Under the clear dome of a toy rover, a wheel should turn at 40 rpm where a child can see it from above. It rides on an upright 2.0 mm steel shaft. Heights are from the top of the gear on that shaft, which the wheel must rest on; the shaft ends at 6.5 mm. Below the wheel, the arms of a slower ring sweep round up to 4.6 mm, reaching in to 7 mm from the axis. Fittings that hang from the dome leave a radius of 14 mm, and a height of 7.6 mm beyond a radius of 11. The only load is the wheel's own weight and friction. It is fitted by hand; 100,000 a year.

To be seen, the wheel should be as wide as the dome's fittings allow: 27.2 mm across, 0.4 mm inside the limit on each side. An open ring with three spokes shows its rotation and leaves the slower parts below in view.

The hub is 4.2 mm across and reaches 5.1 mm below the ring, so the ring passes 0.5 mm over the sweeping arms. Its bore is 6.5 mm deep and grips the shaft by three crush ribs. The shaft bottoms just as the hub meets the gear, which fixes the height without measuring.

Each spoke is 3 mm wide and only 1.1 mm thick, with an upright 1 mm rib that keeps the ring flat. The ribs get lower toward the rim, where the headroom is least. Injection-moulded ABS suits this light, unloaded shape.

CAD program (FreeCAD, mm):

```python
"""Spinner. Z is up, from the underside of the ring, which lies 5.1 above the top of the gear."""

import math
import FreeCAD as App
import Part
from FreeCAD import Vector

FINE_DRAFT = 0.6
PLAY = 0.2  # on the diameter of a running peg
END_PLAY = 0.1
CRUSH, RIB_ROOM, RIB_D = 0.07, 0.08, 0.5  # press fits are free bores with ribs, which crush and spare the hub
LEAD = 0.3
SHAFT_D = 2
SHORT_SHAFT = 16
TUB_TOP = 24.4
SUN_BEARING = 16.8
SPINNER_D, SPINNER_BOTTOM, SPINNER_THICK = 27.2, 29.5, 1.5
CAP_BORE = 1.7
Z = Vector(0, 0, 1)


def sin(angle):
    return math.sin(math.radians(angle))


def cos(angle):
    return math.cos(math.radians(angle))


def tan(angle):
    return math.tan(math.radians(angle))


def polar(radius, angle, z=0):
    return Vector(radius * cos(angle), radius * sin(angle), z)


SUN_CAP_TOP = SUN_BEARING - 2 * END_PLAY
SUN_SHAFT_BOTTOM = SUN_CAP_TOP - CAP_BORE


def upright(points, y=0):
    """A face from points of (x, z), square to the y axis."""
    points = [Vector(x, y, z) for x, z in points]
    return Part.Face(Part.makePolygon(points + points[:1]))


def ribbed_bore(peg, start, end, sides=12):
    """A many-sided hole that clears a round or hexagonal peg, with three crush ribs that grip it."""
    corners = [polar((peg + RIB_ROOM) / 2 / cos(180 / sides), 30 + 360 * (k + 0.5) / sides, start)
               for k in range(sides)]
    bore = Part.Face(Part.makePolygon(corners + corners[:1])).extrude(Vector(0, 0, end - start))
    ribs = [Part.makeCylinder(RIB_D / 2, end - start, polar((peg + RIB_D - CRUSH) / 2, turn, start))
            for turn in (30, 150, 270)]
    return bore.cut(ribs)


def press_hole(peg, start, end):
    """A ribbed hole with a lead-in at its start."""
    radius = (peg - PLAY) / 2
    mouth = Part.makeCone(radius + LEAD, radius, LEAD, Vector(0, 0, start))
    return ribbed_bore(peg, start, end).fuse(mouth)


radius, foot = SPINNER_D / 2, TUB_TOP - SPINNER_BOTTOM
ring = upright([(radius - 1.7, 0), (radius, 0), (radius, SPINNER_THICK - 0.4), (radius - 0.4, SPINNER_THICK),
                (radius - 1.7, SPINNER_THICK)]).revolve(Vector(0, 0, 0), Z, 360)

spoke = Part.makeBox(radius - 0.5, 3, 1.1, Vector(0, -1.5, 0))
rib = upright([(1, 1), (radius - 0.3, 1), (radius - 0.3, 1.9), (7, 2.3), (5.6, 2.9), (1, 2.9)], -0.5)
rib = rib.extrude(Vector(0, 1, 0))
arms = [shape.rotated(Vector(0, 0, 0), Z, 120 * k) for k in range(3) for shape in (spoke, rib)]

hub = [
    Part.makeCone(4.2 / 2 + foot * tan(FINE_DRAFT), 4.2 / 2, -foot, Vector(0, 0, foot)),
    Part.makeCylinder(4.2 / 2, 3),
]
spinner = ring.multiFuse(arms + hub).removeSplitter()

# the shaft bottoms, and the gear butts the foot
spinner = spinner.cut(press_hole(SHAFT_D, foot, SUN_SHAFT_BOTTOM + SHORT_SHAFT - SPINNER_BOTTOM))
dimple = (SHAFT_D - PLAY) / 2
spinner = spinner.cut(Part.makeCone(dimple - 0.6 * tan(10), dimple, 0.6, Vector(0, 0, 2.4)))

result = spinner.removeSplitter()
Part.show(result)
```
